Where a servo motor's power lead enters the frame, its joint needs a cover. Measure from the middle of the flat seat: y to the motor's rear, z up from the seat.
- Seat: 26 x 28 mm, with M2.5 threads at (±8.2, 2.5). They go through the wall, about 3.2 thick there, and the holes are free to 3.6 deep. The screws are 12 long, with 5 mm heads on 0.5 mm nylon washers.
- A 1 mm rubber gasket lies on the seat and should be squeezed to 0.8.
- The lead, 6.5 across, leaves forward at z = 5.7. Its rubber bush runs from y = -13 to -7.5, is rounded at 4.8 radius about the lead and goes straight down to the seat.
- A ferrule on the lead just behind the bush, 8.2 across and 4 long, must be held against a 50 N pull.
- Inside, an earth screw's head stands 3.4 high at (7.5, 8.3), and a spare loop of core reaches z = 10.5.
- Height: 19 at most.
- Mains voltage, dust and splashes; 100,000 a year.

The box encloses mains voltage, so it is moulded in flame-retardant PBT with 30% glass. It is 24 x 26 mm with 1.5 mm walls, and its top lies 14 mm above the seat, clear of the core's loop.

Two columns carry the screws. Their feet stand on the metal and reach 0.8 mm below the rim, so the gasket gets its 20% squeeze however hard the screws are turned. The heads sit in notches open to the sides.

The opening for the bush is 0.3 mm tighter than the rubber all round. Behind the front wall a 1.8 mm rib does two jobs. Its front half grips the bush. Its rear half narrows to 6.7 mm, so the 8.2 mm ferrule can't follow the lead out.

That opening runs straight down to the rim. The box therefore drops over a finished lead, and the mould opens in a straight pull without slides. The 5 degree taper outside helps it release.

The model, in CadQuery:

```python
"""Power box."""

from math import radians, tan
import cadquery as cq

CLEAR = {2: 2.4, 2.5: 2.9, 3: 3.4}
GASKET_GAP = 0.8
BOX_W = 24
BOX_L = 26
BOX_H = 13.2
BOX_WALL = 1.5
BOX_DRAFT = 5
BOX_SCREWS, BOX_LEDGE, BOX_NOTCH_R = [(-8.2, 2.5), (8.2, 2.5)], 7.7, 3.6
POWER_D, POWER_H, POWER_BUSH_R, BUSH_L = 6.5, 5.7, 4.8, 5.5
COLUMN_D = 5.2
SQUEEZE = 0.3
RIB_T = 1.8
FERRULE_PLAY = 0.1


def slope(length, angle):
    return length * tan(radians(angle))


def level(z):
    return cq.Workplane("XY", origin=(0, 0, z))


def arch(face, r, height):
    """The outline of a lead's bush: round about the lead, straight down to the seat."""
    foot = r + slope(height, 2)
    return (
        cq.Workplane(face)
        .moveTo(-foot, 0)
        .lineTo(foot, 0)
        .lineTo(r, height)
        .threePointArc((0, height + r), (-r, height))
        .close()
    )


POWER_FACE = cq.Plane(origin=(0, -BOX_L / 2, 0), xDir=(-1, 0, 0), normal=(0, 1, 0))


def rounded_rect(width, length, r):
    return cq.Sketch().rect(width, length).vertices().fillet(r)


def side_notches(z, r):
    return (
        level(z)
        .pushPoints([(x * 1.5, y) for x, y in BOX_SCREWS])
        .slot2D(abs(BOX_SCREWS[0][0]) + 2 * r, 2 * r)
    )


def bush_arch(face, r, height, length, lead):
    """The way through wall and rib: tight on the bush, and behind it only as wide as the lead."""
    bush = arch(face, r - SQUEEZE, height).extrude(length)
    return bush.union(arch(face, lead / 2 + FERRULE_PLAY, height).extrude(length + RIB_T))


def box_arch():
    return bush_arch(POWER_FACE, POWER_BUSH_R, POWER_H, BUSH_L, POWER_D)


def box_room():
    """The hollow of the power box, less the rib that grips the bush and the screws' columns"""
    ledge, roof = GASKET_GAP + BOX_LEDGE, GASKET_GAP + BOX_H - BOX_WALL
    room = (
        level(GASKET_GAP)
        .placeSketch(rounded_rect(BOX_W - 2 * BOX_WALL, BOX_L - 2 * BOX_WALL, 1.5))
        .extrude(BOX_H - BOX_WALL, taper=BOX_DRAFT)
        .faces(">Z")
        .edges()
        .fillet(0.45)
    )
    notches = side_notches(ledge - BOX_WALL, BOX_NOTCH_R + BOX_WALL - 0.6).extrude(
        roof - ledge + BOX_WALL, taper=-BOX_DRAFT
    )
    rib = (
        level(GASKET_GAP)
        .center(0, BUSH_L - BOX_L / 2)
        .rect(BOX_W, RIB_T)
        .extrude(BOX_H, taper=-0.6)
    )
    columns = side_notches(GASKET_GAP, COLUMN_D / 2 + 0.1).extrude(BOX_LEDGE - 1, taper=-1)
    return room.cut(notches).cut(rib).cut(columns)


ledge = GASKET_GAP + BOX_LEDGE
part = (
    level(GASKET_GAP)
    .placeSketch(rounded_rect(BOX_W, BOX_L, 2))
    .extrude(BOX_H, taper=BOX_DRAFT)
    .faces(">Z")
    .edges()
    .fillet(0.6)
    .cut(box_room())
    .cut(box_arch())
)
# feet that stand on the frame and limit the gasket's squeeze
part = part.union(level(0).pushPoints(BOX_SCREWS).circle(COLUMN_D / 2).extrude(GASKET_GAP))
part = part.cut(
    side_notches(ledge, BOX_NOTCH_R - 0.4).extrude(BOX_H - BOX_LEDGE, taper=-BOX_DRAFT)
)
part = part.cut(level(0).pushPoints(BOX_SCREWS).circle(CLEAR[2.5] / 2).extrude(ledge))

result = part
```
